This piece ties the left wheel's rocking arm to the robot's chassis plate. Datum: x outward from the arm's middle, y rearward from the axle, z up from the floor.

The plate's top is at z 45.35, with M6 threads at (−11, −94), (18, −94), (0, −46), (0, 68) and 5 mm dowels at (0, −70), (0, 10). The arm, 58 wide over its bushes, turns on a 10 mm pin at y −114, z 145, 7 degrees down and 8 up. On the inner side sit M8 bolts for the damper (−50, 210) and two stops (42, 63.4) and (42, 126.3).

A separate outer wall, 4.76 thick, carries the pin's other end. It stands at x 29.4, y −106 to −60, with a tenon 20 long. Behind it the wheel's brake begins at x 28.

A 14 mm bolt head at (−50, 114) and a 7 mm lead at (0, 85) swing with the arm through the inner side. The pivot takes 350 N up and 120 N lengthwise. We need 2,000 a year.

The arm needs a wall on each side, but a channel 59 mm wide with walls 179 and 114 mm high leaves no room for a bending punch. So I bend only the tall inner wall up from the floor, in 4.76 mm mild steel, and give the floor a slot in which the outer wall stands to be welded. The floor reaches 7 mm past that wall as a landing for the weld. Elsewhere it ends at x 17, clear of the brake.

The pivot hole, 10.03 mm, is reamed through both walls after welding, so that the pin runs true. The dowel holes are reamed as well, and fix the fork's direction on the plate; the bolts have 6.6 mm clearance holes. The lower stop's hole, 8.2 mm, begins only 4.4 mm above the bend, less than the sheet's thickness. Cut in the flat it would be pulled oval, so it is drilled after bending.

Two slots in the tall wall let the moving parts through. The bolt head swings about 19 mm, so its slot is 39 by 20; the lead swings 34 and gets 49 by 15. Zinc plating follows the welding.

The part in CadQuery (millimetres):

```python
"""Left cheek."""

import math
import cadquery as cq

WALL = 3
SEAM = 0.2  # play of the outer wall's tenon in its slot
SKIRT_Z = 36
COLLAR_Z = 263
BASE_T = 6.35
PLATE_T = 4.76
CLEAR = {3: 3.4, 4: 4.5, 5: 5.5, 6: 6.6, 8: 9}  # clearance holes
PLATE_Z = SKIRT_Z + WALL
PLATE_TOP = PLATE_Z + BASE_T
DECK_Z = COLLAR_Z + WALL + 1
WHEEL_D = 170
AXLE_FLAT = 6.5
AXLE_Z = WHEEL_D / 2
ARM_W = 56
ARM_Z = AXLE_Z + AXLE_FLAT
PIVOT, LOW_EYE, TOP_EYE = (-114, 145), (-50, 114), (-50, 210)
DROOP, BUMP = -7, 8  # degrees: the foot of a 10 degree ramp takes 6.5, a sill of 20 under the tyre 8
STOP_Y = 42
STOP_D = 17
STOPS = [(STOP_Y, PIVOT[1] + (z - PIVOT[1] + (STOP_Y - PIVOT[0]) * math.sin(math.radians(turn))) / math.cos(math.radians(turn)))
         for turn, z in ((DROOP, ARM_Z - STOP_D / 2), (BUMP, ARM_Z + PLATE_T + STOP_D / 2))]
BUSH_FLANGE = 1
PIN_D = 10
SIDE_PLAY = 0.8
LEAD_IN = 0.5
CHEEK_GAP = ARM_W + 2 * BUSH_FLANGE + SIDE_PLAY
CHEEK_W = CHEEK_GAP + 2 * PLATE_T
CHEEK_FRONT, CHEEK_REAR, CHEEK_SHORT, CHEEK_KNEE, CHEEK_EDGE = -106, 82, -60, 80, 14  # its floor; the end of its outer wall; where the walls begin to slant; metal round the holes
TENON_Y, TENON_L, WELD_LAND = (CHEEK_FRONT + CHEEK_SHORT) / 2, 20, 7  # the outer wall is too tall to bend up: it stands in a slot and is welded
CHEEK_BOLTS = [(-11, -94), (18, -94), (0, -46)]
CHEEK_DOWELS = [(0, -70), (0, 10)]
DOWEL_D = 5
SLIP = 0.03
CLAMP_W = 34
EYE_HOLE = 8.2
SPRING_Y = 68


def cheek_wall(*rear, foot=0):
    """A wall of a drive module's fork, seen from the side: up its rear edge, round the pivot and down its front."""
    (y, z), edge = PIVOT, CHEEK_EDGE
    return (
        cq.Workplane("YZ")
        .polyline([(rear[0][0], foot), *rear, (y - edge, z + edge), (y - edge, z - edge), (CHEEK_FRONT, CHEEK_KNEE), (CHEEK_FRONT, foot)])
        .close()
        .extrude(CHEEK_W, both=True)
        .edges("|X")
        .edges("not <Z")
        .fillet(8)
    )


(pivot_y, pivot_z), (eye_y, eye_z), edge, half = PIVOT, TOP_EYE, CHEEK_EDGE, CHEEK_W / 2
shoulder = STOPS[1][1] + edge

# the folded sheet, inside radius PLATE_T
part = (
    cq.Workplane("XZ")
    .moveTo(-half, DECK_Z)
    .lineTo(-half, PLATE_TOP + 2 * PLATE_T)
    .tangentArcPoint((-half + 2 * PLATE_T, PLATE_TOP), relative=False)
    .lineTo(CLAMP_W / 2, PLATE_TOP)
    .lineTo(CLAMP_W / 2, PLATE_TOP + PLATE_T)
    .lineTo(-half + 2 * PLATE_T, PLATE_TOP + PLATE_T)
    .tangentArcPoint((-half + PLATE_T, PLATE_TOP + 2 * PLATE_T), relative=False)
    .lineTo(-half + PLATE_T, DECK_Z)
    .close()
    .extrude(150, both=True)
)
part = part.intersect(
    cheek_wall((CHEEK_REAR, CHEEK_KNEE), (STOP_Y + edge, shoulder), (eye_y + 36, shoulder), (eye_y + edge, eye_z + edge), (eye_y - edge, eye_z + edge), (eye_y - 34, pivot_z + edge))
)
part = part.copyWorkplane(cq.Workplane("YZ")).pushPoints([TOP_EYE, *STOPS]).circle(EYE_HOLE / 2).cutThruAll()
for (y, z), length, width in ((LOW_EYE, 39, 20), ((0, AXLE_Z), 49, 15)):  # the head of the damper's lower bolt and the motor's lead swing in these
    part = (
        part.copyWorkplane(cq.Workplane("YZ"))
        .pushPoints([(y, z + 1.5)])
        .slot2D(length, width, math.degrees(math.atan2(y - pivot_y, pivot_z - z)))
        .cutThruAll()
    )

# the seat of the outer wall
seat = (
    cq.Workplane("XY", origin=(0, TENON_Y, PLATE_TOP))
    .box(half + WELD_LAND, CHEEK_SHORT - CHEEK_FRONT, PLATE_T, centered=(False, True, False))
    .edges("|Z")
    .fillet(3)
)
slot = (
    cq.Workplane("XY", origin=(half - PLATE_T / 2, TENON_Y, PLATE_TOP))
    .box(PLATE_T + SEAM, TENON_L + SEAM, PLATE_T, centered=(True, True, False))
)
part = part.union(seat.cut(slot))

# reamed in line
part = part.copyWorkplane(cq.Workplane("YZ")).pushPoints([PIVOT]).circle((PIN_D + SLIP) / 2).cutThruAll()
part = (
    part.copyWorkplane(cq.Workplane("XY", origin=(0, 0, PLATE_TOP + PLATE_T)))
    .pushPoints([*CHEEK_BOLTS, (0, SPRING_Y)])
    .hole(CLEAR[6], 2 * PLATE_T)
)
# reamed in the same jig, from below
part = (
    part.copyWorkplane(cq.Workplane(cq.Plane(origin=(0, 0, PLATE_TOP), xDir=(1, 0, 0), normal=(0, 0, -1))))
    .pushPoints([(x, -y) for x, y in CHEEK_DOWELS])
    .cskHole(DOWEL_D + SLIP, DOWEL_D + SLIP + 2 * LEAD_IN, 90, 2 * PLATE_T)
)

result = part
```
